Small hard wheels carry a toy robot over smooth indoor floors and need grip.

- Datum: the wheel's inner face. The wheel is 15 mm across and 3.6 mm wide. A rib round it, 16.4 mm across, lies between 1.8 and 2.7 mm.
- The axle runs 10 mm above the floor.
- The slot round the wheel is open from −0.3 to 4.0 mm.
- Each driven wheel carries about 1.6 N. When the toy is blocked the wheels are scrubbed sideways and round on the spot, and the tyre must not creep off either way.
- It is fitted by hand, without adhesive.
- Four to a toy, 400,000 a year.

Grip and fitting by hand call for a soft, stretchy ring, so I mould it in TPE. The axle's height fixes the outside at 20 mm.

The bore is 14.6 mm, 2.5% under the wheel, so the ring stays stretched and grips. Friction alone might not resist scrubbing. A groove inside, 1 mm wide, therefore drops over the wheel's 0.9 mm rib and holds the tyre in both directions. About 2 mm of rubber remains over the groove.

The ring is 2.7 mm wide and ends flush with the wheel's outer face. Its tread edges are rounded by 0.5 mm. The groove is an undercut, but the soft ring strips off the core, so the mould needs no slide.

The model, in build123d:

```python
"""Tyre."""

import math
from build123d import *

DRAFT = 1
TYRE_D = 20
TYRE_BORE = 15
TYRE_WIDTH = 3.6
TYRE_RIB, TYRE_RIB_FACES = 0.7, (1.8, 2.7)  # a rib round each wheel lies in a groove of its tyre and keeps it on, both ways
PLANES = {"x": (Plane.YZ, 1), "y": (Plane.XZ, -1), "z": (Plane.XY, 1)}


def cut(*shapes):
    add(shapes, mode=Mode.SUBTRACT)


def tan(degrees):
    return math.tan(math.radians(degrees))


def outline(points, r=0):
    """A sketch through corners (u, v), or (u, v, radius)."""
    with BuildSketch() as sketch:
        Polygon(*[p[:2] for p in points], align=None)
        for p in points:
            if radius := p[2] if len(p) > 2 else r:
                fillet(sketch.vertices().sort_by_distance((*p[:2], 0))[0], radius)
    return sketch.sketch


def turned(profile, axis="z", at=(0, 0)):
    """A profile of corners (radius, height) or (radius, height, fillet), revolved about an axis through at."""
    plane, sign = PLANES[axis]
    with BuildPart() as part:
        revolve(Plane.XZ * outline([(p[0], sign * p[1], *p[2:]) for p in profile]), Axis.Z)
    return part.part.moved(plane.location * Pos(*at))


def pin(d, axis, at, start, end, angle=DRAFT):
    return turned([(0, start), (d / 2, start), (d / 2 - abs(end - start) * tan(angle), end), (0, end)], axis, at)


r, (inner, outer) = TYRE_BORE / 2 * 0.975, TYRE_RIB_FACES
with BuildPart() as tyre:
    add(turned([(r, 0.9), (TYRE_D / 2, 0.9, 0.5), (TYRE_D / 2, TYRE_WIDTH, 0.5), (r, TYRE_WIDTH)]))
    cut(pin(2 * (r + TYRE_RIB), "z", (0, 0), inner - 0.05, outer + 0.05, 0))

result = tyre.part
```
